After gluing, a vertical slide presses down the two folded ledges of a card tray, and this is the face that touches them. The tray is 260 mm along the line and 480 mm across; its ledges cover the first and last 70 mm of the length. Two upright steel plates carry the face from above and are welded to it. They are 10 mm thick, 300 mm long across the line, and centred 90 mm before and behind the tray's middle. The slide pushes with up to 1,700 N and moves at 1.5 m/s, so mass counts. A folding plate upstream, on a slide of its own, ends 132 mm from the tray's middle. Yearly need: 12.

The ledges lie 60 to 130 mm from the tray's middle, right under the two carriers, so the force can go almost straight up. A flat S235 plate of 248 x 460 mm does this. It stays inside the tray's outline and leaves 8 mm to the folding plate.

Nothing needs pressing in the middle, so two windows of 170 x 110 mm take out a third of the area and about 1.8 kg. They also bare the inner 25 mm of each ledge over part of its width; the outer part is still pressed. What remains weighs some 3.6 kg.

Across the line the plate reaches 80 mm past each carrier. Half of 1,700 N spread over 460 mm is 1.85 N/mm, which bends that end with 5.9 N m. The strip beside the window is 39 mm wide; at 6 mm thick it sees 25 MPa.

It is laser-cut in one pass, and 12 mm corner radii keep it from marking the card.

CAD program (CadQuery, mm):

```python
"""Press plate."""

import cadquery as cq

CASE = (260, 480, 260)

thickness = 6
radius = 12
windows = [(0, y) for y in (-135, 135)]

flat = (
    cq.Workplane("XY")
    .rect(CASE[0] - 12, CASE[1] - 20)
    .pushPoints(windows)
    .rect(170, 110)
    .extrude(thickness)
    .edges("|Z")
    .fillet(radius)
)

result = flat
```
